- Gives a bolt a lasting thread in the flange of a cast epoxy high-voltage bushing. Four hold each bushing on a steel deck.
- Flange: 170 mm across and 39 mm thick. The bolts stand 46 mm to either side of its centre in both directions, so 65 mm from the axis.
- Bolt: M10, from below through an 11 mm hole in the deck, reaching 24 mm into the flange.
- A conductor on the bushing's axis carries 1200 A at 60 Hz.
- Load: in a 37 kA fault (peak 2.6 times that), conductors 217 mm apart repel with 8.5 kN/m. Over the 329 mm above the deck that is 2.8 kN at half height, or 460 N·m. Shared by two bolts 92 mm from the other two, it pulls each with 2.5 kN.
- It is set in the resin as the bushing is cast.
- 3600 a year.

A thread in epoxy would not stand repeated tightening, so the bolt gets a brass sleeve, 15 mm across and tapped M10 right through. Brass turns quickly, which counts at 3600 a year, and the field of the 1200 A conductor doesn't magnetise it.

The sleeve is 39 mm long, the same as the flange. Each end stands against a wall of the mould, which keeps resin out of the thread. The lower end also lies on the deck round its 11 mm hole, so tightening clamps brass to steel and doesn't pull on the resin.

Against the 2.5 kN of a fault, a waist of 13 mm in the middle locks the sleeve endways. Spread over the whole outside, the pull is 2500 / (π x 15 x 39) = 1.4 N/mm². The waist leaves 54 mm² of brass outside the thread, at 46 N/mm². A knurl, which isn't drawn, stops the sleeve from turning with the bolt.

The model, in CadQuery:

```python
"""Bushing insert."""

import cadquery as cq

FLANGE_H = 39
INSERT_D = 15


def insert_side():
    r = INSERT_D / 2
    return [(r, 0), (r, 14), (r - 1, 15), (r - 1, FLANGE_H - 15), (r, FLANGE_H - 14), (r, FLANGE_H)]


# half section (radius, z), revolved about z
result = (
    cq.Workplane("XZ")
    .polyline([(5, 0), *insert_side(), (5, FLANGE_H)])
    .close()
    .revolve(360, (0, 0), (0, 1))
)
```
